In a pipetting head, two small motors shift two columns sideways along a flat plate, and one bracket on that plate holds both motors. The plate has two M3 clearance holes, 20 mm apart one above the other; all sizes are from the lower hole and the plate's face. The motors' axes lie parallel to the plate, 10 mm off it, 6 and 36 mm up. Their front faces are 11 mm to the left, with the 15 mm bodies further left; each has a 6 mm pilot and two M1.6 threads 10 mm apart, one above the other. The columns slide 6 mm off the plate, and the nearer one comes to 4.9 mm left of the hole. Each running motor gives 4.2 N·mm on a screw of 0.5 mm lead, so at most 2π x 4.2 / 0.5 = 53 N of thrust. Each robot has two such plates, which makes 300 brackets a year.

The nearer column slides over the bracket's foot and stops close to its wall, so both are thin.

- **Foot:** 5 mm thick in the 6 mm behind the column. That is enough for M3 threads, with the screws coming through the plate from behind.
- **Wall:** 3 mm thick. The column stops 6.1 mm from the motors' faces, so the 1.6 mm screw heads keep nearly 1.5 mm of air.
- **Strength:** the thrust acts 5 mm in front of the foot. Counting only 15 mm of the wall's height for each motor, 53 x 5 / 22.5 = 12 N/mm².
- **Height:** 54 mm, which takes both motors on one piece and keeps their screws parallel.

Two thicknesses rule out bent sheet, so it is milled from aluminium. The inside corner can stay square, as the end of the cutter forms it. The pilot holes are 6.1 mm and centre the motors.

CAD program (CadQuery, mm):

```python
"""Spread bracket. The lower hole meets the plate's face at (-15, 66, 82); x runs to the right, y into the plate and z up."""

import cadquery as cq

COLUMN_Y = (52, 60)
PLATE_Y = 66
SPREAD_NUTS_Z = (88, 118)
SPREAD_MOTOR_X = -26
BRACKET_SCREWS = [(-15, z) for z in (82, 102)]


def motor_seat(y, z, depth):
    """Pilot and two screw holes of a 15 mm stepper."""
    seat = cq.Workplane("YZ", origin=(SPREAD_MOTOR_X, y, z))
    pilot = seat.circle(6.1 / 2).extrude(depth)
    screws = seat.pushPoints([(0, 5), (0, -5)]).circle(1.8 / 2).extrude(depth)
    return pilot.union(screws)


x = SPREAD_MOTOR_X
result = (
    cq.Workplane("XY", origin=(0, 0, 76))
    .polyline([(x, 47), (x + 3, 47), (x + 3, PLATE_Y - 5), (x + 17, PLATE_Y - 5), (x + 17, PLATE_Y), (x, PLATE_Y)])
    .close()
    .extrude(130 - 76)
)
for z in SPREAD_NUTS_Z:
    result = result.cut(motor_seat(sum(COLUMN_Y) / 2, z, 3))
result = result.cut(
    cq.Workplane("XZ", origin=(0, PLATE_Y, 0)).pushPoints(BRACKET_SCREWS).circle(3 / 2).extrude(5)
)
```
